- Closes the bow opening of a survey boat and carries its satellite antenna; taken off by hand for service.
- Datum: x from the centreline, y forward along the seat. The deck rises aft of y −2.
- Opening: 184 mm wide at y 12, 126 at y 84, 42 at y 141.
- Sponge seal, outer edge: 208 mm wide at y 2, 144 at y 85, 36 at y 157. It is squeezed by 0.8 mm and pushes back with about 0.3 N/mm.
- Three M4 hand screws: (±95, 10) and (0, 150.5).
- Antenna at (0, 89): 66 mm foot, 9 mm stem passing through, a ring seal of 20 mm bore, and a clamp with eight M2.5 screws on a 74 mm circle, the first on the x axis. They end in blind threads in a plastic ring, 64 mm inside and 84 mm outside, that is glued under the hatch and keeps water from passing their holes.
- Rain, spray and sun; 120 a year.

Stiffness between the two aft screws decides the thickness. They stand 190 mm apart and the seal pushes up with 0.3 N/mm. Taking a 60 mm strip of aluminium as the beam, a 3 mm plate bows about 0.5 mm, so some of the 0.8 mm squeeze remains at mid-span. A 2 mm plate is 3.4 times as flexible and would leave much less.

A flat plate is all that the seat asks for, so it is cut by laser with every hole in the same pass, then deburred and powder coated against the weather. The outline covers the seal by 1 mm at the bow and 2 to 3 mm aft.

The screw holes are 4.5 mm, for easy refitting by hand. The antenna's stem gets a 12 mm hole, well inside its 20 mm ring seal, and its clamp eight holes of 2.9 mm.

The model, in CadQuery:

```python
"""Fore hatch."""

import cadquery as cq

CLEAR = {2.5: 2.9, 3: 3.4, 4: 4.5, 5: 5.5}  # clearance holes
PLATE = 3
FORE_EDGE = [(107, 0), (76, 91), (22, 158)]  # the fore hatch's side, aft to forward
FORE_SCREWS = [(-95, 10), (95, 10), (0, 150.5)]
DOME_Y = 89
RING_PCD = 74
RING_HOLES = 8


def fore_plate(edge, radius):
    """The hatch's outline: straight aft and forward, an arc at each side."""
    aft, middle, forward = edge
    port = [(-x, y) for x, y in edge]
    return (
        cq.Workplane("XY")
        .moveTo(*port[0])
        .lineTo(*aft)
        .threePointArc(middle, forward)
        .lineTo(*port[2])
        .threePointArc(port[1], port[0])
        .close()
        .extrude(PLATE)
        .edges("|Z")
        .fillet(radius)
    )


hatch = (
    fore_plate(FORE_EDGE, 5)
    .faces(">Z")
    .workplane(origin=(0, 0, PLATE))
    .pushPoints(FORE_SCREWS)
    .hole(CLEAR[4])
    .faces(">Z")
    .workplane(origin=(0, DOME_Y, PLATE))
    .hole(2 * 6)  # the antenna's stem
    .faces(">Z")
    .workplane(origin=(0, DOME_Y, PLATE))
    .polarArray(RING_PCD / 2, 0, 360, RING_HOLES)
    .hole(CLEAR[2.5])
)

result = hatch
```
